- Locates a 16 mm gearmotor in the hull of a throwable robot, so that its pinion meshes. 400 a year.
- Datum: motor axis and gearhead face; "out" is toward the pinion, "up" away from the hull's floor.
- Gearhead: 16 mm diameter, 19 mm long. Two M2 threads in its face, 4.6 mm up and 4.6 mm to either side.
- Pinion: its 8 mm hub starts 0.5 mm out, its 14.4 mm teeth 4.5 mm out.
- Hull: flat floor 1 mm below the axis, with a 16 mm cradle in it for the motor's lower half, ending in a 2 mm step 4.7 mm out. Two M2.5 threads 7 mm in, 12 mm to either side.
- A battery tray and a holder's feet rest 10.5 mm up. The feet need M2 threads 2.5 mm out, 13.5 mm to either side.
- A 27.6 mm gear, its axis 19.8 mm up, comes in to 3.9 mm out. On the same axis, a 20.5 mm spring seat comes in to 2.65 mm out.
- A hard endways landing loads the motor and its pinion with 1.7 kN, either way.

The mount has to fix the motor endways, since that sets how far pinion and gear overlap. I let its outer end butt against the hull's step, so the fitter slides it home and has nothing to measure.

It is a block 32 mm wide and 11.5 mm high, milled from 7075-T6: outline and screw holes from above, the gearhead's seat from the end.

- **Seat:** a 16.04 mm bore, 11 mm long, open below where the hull takes over.
- **Face wall:** 1.5 mm thick, with two 2.2 mm holes and an 8.6 mm opening for the pinion's hub. Endways one way the motor pushes on this wall; the other way it pulls on two M2 screws, 850 N each, close under the 930 N at which A4-70 screws yield.
- **Fork:** beyond the wall two arms, 21 mm apart, reach round the pinion's hub to the step. Their tips carry the M2 threads for the holder.
- **Screw heads:** sunk 5 mm, so the tray lies flat.

CAD program (build123d, mm):

```python
"""Motor mount. The gearhead sits in the bore and is screwed by its face to the wall; the fork's tips carry the battery holder.

X points out and Z up. The gearhead's face is at x = 52, the motor's axis at y = 0, z = -19.8.
"""

import math
from functools import cache
from build123d import *

RIB_TOP = -20.8
FLANGE_AT = 62
MODULE = 0.6
GEAR_TEETH = 44
PINION_TEETH = 22
PINION_W = 5.5
PINION_HUB_D = 8
PINION_HUB_L = 4
PINION_AT = FLANGE_AT - PINION_W - PINION_HUB_L
MOTOR_D = 16
MOTOR_FACE = PINION_AT - 0.5
MOTOR_Z = -MODULE * (GEAR_TEETH + PINION_TEETH) / 2
BRACKET_L = 32
BRACKET_TOP = -9.3
BRACKET_PITCH, BRACKET_CBORE, BRACKET_CBORE_DEPTH = 24, 5, 5
MOUNT_IN, MOUNT_X, MOUNT_END, MOUNT_WALL, MOUNT_R, MOUNT_PLAY = 41, 45, 56.7, 1.5, 2.6, 0.04
MOUNT_FORK, MOUNT_FORK_R, MOUNT_NOTCH = 21, 3.1, PINION_HUB_D + 0.6
FACE_PCD = 13
FACE_SCREWS = [(side * FACE_PCD / math.sqrt(8), FACE_PCD / math.sqrt(8)) for side in (-1, 1)]  # to the side and up from the motor's axis
PACK_L = 34
PACK_X = 31.6
TRAY_END = 0.9
TRAY_PLAY = 0.1
SHEET_T = 0.8
HOLDER_PLAY = TRAY_END + 2 * TRAY_PLAY
FOOT_HOLE = 4
FOOT_Y = 13.5
FOOT_X = PACK_L / 2 + HOLDER_PLAY + SHEET_T + FOOT_HOLE  # from the middle of a pack
HOLDER_SCREWS = [(side * (PACK_X + FOOT_X), y) for side in (-1, 1) for y in (-FOOT_Y, FOOT_Y)]
BOARD_HOLE = 2.2
PITCHES = {2: 0.4, 2.5: 0.45, 3: 0.5, 4: 0.7, 5: 0.8}  # ISO metric coarse
CLEARANCE = {2: 2.4, 2.5: 2.9, 3: 3.4, 4: 4.5, 5: 5.5}
THREAD_DEPTH = {"thin wall": 3.6, "front eyelet": 4.1, "board": 5.1, "bracket": 6.5, "shell": 6.8, "tail": 7.3,
                "plunger": 8.3, "axle": 9}


def level(z):
    return Plane.XY.offset(z)


def outline(corners):
    """A face through corners (x, y) or (x, y, radius)."""
    with BuildSketch() as sketch:
        Polygon(*[c[:2] for c in corners], align=None)
        for x, y, *radius in corners:
            if radius:
                fillet(sketch.vertices().sort_by_distance((x, y, 0))[0], radius[0])
    face = sketch.sketch.face()
    return face if face.normal_at().Z > 0 else -face


def turned(corners):
    """A solid of revolution about Z through corners (r, z) or (r, z, radius)."""
    section = outline(corners)
    with BuildPart() as part:
        revolve(Plane.XZ * section, Axis.Z)
    return part.part


def pilot_depth(d, depth):
    return depth + 1.6 * PITCHES[d]


@cache
def tapped(d, depth):
    """A blind tapped hole with its flat-bottomed pilot, down from z = 0."""
    core, floor = (d - PITCHES[d]) / 2, -pilot_depth(d, depth)
    return turned([(0, 0), (0, floor), (core, floor), (core, -depth), (d / 2, -depth), (d / 2, 0)])


def tap(part, plane, places, d, depth):
    """Sinks tapped holes into a part from the plane."""
    return part.cut(*[plane * Pos(x, y) * tapped(d, THREAD_DEPTH[depth]) for x, y in places])


def mount_outline():
    """The mount seen from above: a block whose outboard end is forked round the pinion's hub."""
    y, fork, wall = BRACKET_L / 2, MOUNT_FORK / 2, MOTOR_FACE + MOUNT_WALL
    upper = [(MOUNT_IN, y, 1), (MOUNT_END, y, MOUNT_R), (MOUNT_END, fork), (wall, fork, MOUNT_FORK_R)]
    return outline(upper + [(x, -v, *r) for x, v, *r in upper[::-1]])


shape = mount_outline()
with BuildPart() as part:
    extrude(level(RIB_TOP) * shape, BRACKET_TOP - RIB_TOP)
    face = Plane.YZ.offset(MOTOR_FACE).shift_origin((MOTOR_FACE, 0, MOTOR_Z))
    with BuildSketch(face):
        Circle((MOTOR_D + MOUNT_PLAY) / 2)
    extrude(amount=MOUNT_IN - MOTOR_FACE, mode=Mode.SUBTRACT)
    with BuildSketch(face):
        Circle(MOUNT_NOTCH / 2)
        with Locations(*FACE_SCREWS):
            Circle(BOARD_HOLE / 2)
    extrude(amount=MOUNT_WALL, mode=Mode.SUBTRACT)
    with Locations((MOUNT_X, 0, BRACKET_TOP)):
        with GridLocations(0, BRACKET_PITCH, 1, 2):
            CounterBoreHole(CLEARANCE[2.5] / 2, BRACKET_CBORE / 2, BRACKET_CBORE_DEPTH)

result = tap(part.part, level(BRACKET_TOP), HOLDER_SCREWS[2:], 2, "board")
```
